When a driver lets go of the key at START, this spring turns the switch's rotor back 25° to ON. It must give at least 0.1 N·m at ON and no more than 0.16 N·m at START, for 20,000 starts.

It sits round the rotor's hub, at most 12.3 mm in diameter. Measured from the hub's front face, the room runs from 1 mm ahead to 5.3 mm behind, and out to 18.6 mm diameter. Ahead of that face is the lock plug's tail, 13 mm in diameter. Only the spring's legs may go further out: to radius 12.6 at the front, where a stop in the housing is passed, and to 15.6 at the rear. Two pieces are to be squeezed together:

- at the rear, a lever's tab, 3 mm wide, from radius 13 to 14, centred at 0°;
- at the front, a dog on the rotor from radius 9.3 to 11.9, its far face 1.5 mm beyond the radius at 20°.

Toward START the dog moves to larger angles, clockwise seen from the front, while the tab stands still. Greased, inside the closed switch. 100,000 a year.

Torque over a small angle, in a ring-shaped space, calls for a torsion spring of round spring steel wire, coiled automatically and phosphated.

Wire of 1.1 mm on a 14.4 mm mean diameter, with 4 turns and 20°, gives 206,000 × 1.1⁴ / (64 × 14.4 × 4.06) = 81 N·mm/rad. Wound up 77° at rest, it delivers 0.11 N·m at ON. The next 25° raise that to 0.14 N·m. Bending stress is then 32 × 143 / (π × 1.1³), about 1,100 MPa, which drawn spring wire can bear.

The program draws the spring as fitted at ON, already wound up. It must be coiled with 77° less wrap, 3 turns and 303° on a mean diameter of 15.2 to 15.6 mm; coiled as drawn, it would give no torque at ON.

It is wound left-handed, so the dog's movement tightens it. The inside shrinks from 13.3 to 13.06 mm and still clears the hub. Round the plug's tail that leaves only 0.06 mm, less than coil diameters vary, so the free coil may be larger than 15.2 mm but not smaller; at 15.6 mm it still gives 0.106 N·m at ON. The coil is 5.8 mm long over the wire and fits ahead of the lever.

Both ends turn outward through a round knee. The rear leg reaches radius 15, past the tab, so it cannot slip off; the front leg reaches 11.6 on the dog.

CAD program (CadQuery, mm):

```python
"""Return spring, drawn as fitted at ON, wound up 77° from its free shape.

z runs back from the hub's front face; x is the dog's radius, at 20° in the brief.
"""

import cadquery as cq

DOG_ANGLE = 20
TAB_W = 3
COIL_WIRE, COIL_R, COIL_WRAP, COIL_PITCH, FRONT_LEG, REAR_LEG = 1.1, 7.2, 4 * 360 + DOG_ANGLE, 1.15, 11.6, 15
COIL_H = COIL_PITCH * COIL_WRAP / 360
KNEE_R = (TAB_W + COIL_WIRE) / 2

coil = cq.Wire.makeHelix(COIL_PITCH, COIL_H, COIL_R, lefthand=True).Edges()[0]
edges = [coil]
for end, onward, reach in (
    (coil.endPoint(), coil.tangentAt(1), REAR_LEG),
    (coil.startPoint(), coil.tangentAt(0) * -1, FRONT_LEG),
):
    outward = cq.Vector(end.x, end.y, 0).normalized()
    knee_end = end + (onward + outward) * KNEE_R
    tip = knee_end + outward * (reach - COIL_R - KNEE_R)
    edges += [cq.Edge.makeTangentArc(end, onward, knee_end), cq.Edge.makeLine(knee_end, tip)]
path = cq.Workplane(obj=cq.Wire.assembleEdges(edges))

spring = (
    cq.Workplane(cq.Plane(origin=tip, normal=outward))
    .circle(COIL_WIRE / 2)
    .sweep(path, transition="transformed")
)

result = spring
```
